- Insulates a hot quartz tube from the metal that surrounds it where it leaves a furnace.
- The furnace is split at the height of the tube's axis, and its upper half swings up. Nothing may tie the halves together.
- Datum: the furnace's middle, on the tube's axis.
- Tube: 80 mm outside. It must not be touched, and its height is set to within a millimetre or so.
- The furnace's insulating block ends 260 mm from the datum. It is split too, and each piece is glued to the end of its half with refractory cement.
- Beyond it come sheet walls with 118 mm holes, then an aluminium collar with a 116 mm bore, whose outer face is at 325 mm.
- The furnace runs at up to 1100 °C without end, and peaks at 1200 °C. No load but the part's own weight.
- Two at each end of the furnace, 160 a year.

Half a ring of ceramic fibre board fills the space between tube and collar. Fibre of the 1260 °C grade stands the furnace's heat and conducts little.

- **Split:** each piece is exactly half the ring. One stays with the lower half and one lifts with the lid, and their flat faces meet when it shuts. Only the cement lifts the upper one, which would otherwise stay behind on the lower one.
- **Bore:** 84 mm, which leaves 2 mm all round the tube for its height setting.
- **Outside:** 116 mm, to fill the collar's bore. The wall is then 16 mm. With 0.25 W/mK the full ring passes 2π x 0.25 x 0.066 x 100 / ln(116/84) = 32 W for each 100 K across it.
- **Length:** 66 mm, from the insulating block to 1 mm beyond the collar, so no metal faces the tube on the way.
- **Process:** milled from board, half the length from each end, so the cutter reaches only 33 mm deep. At 160 a year a forming mould wouldn't pay.

The part in CadQuery (millimetres):

```python
"""Collar insert, drawn as a lower one.

The origin is on the tube's axis at the insulating block's end, 260 mm from the furnace's middle; z points outward along the tube, y up.
"""

import cadquery as cq

CASE_L = 600
BLOCK_L = 520
FIBRE_BORE, INSERT_D = 84, 116
COLLAR_T = 25
INSERT_L = (CASE_L - BLOCK_L) / 2 + COLLAR_T + 1

result = (
    cq.Workplane("XY")
    .circle(INSERT_D / 2)
    .circle(FIBRE_BORE / 2)
    .extrude(INSERT_L)
    .cut(cq.Workplane("XY").box(2 * INSERT_D, INSERT_D, INSERT_L, centered=(True, False, False)))
)
```
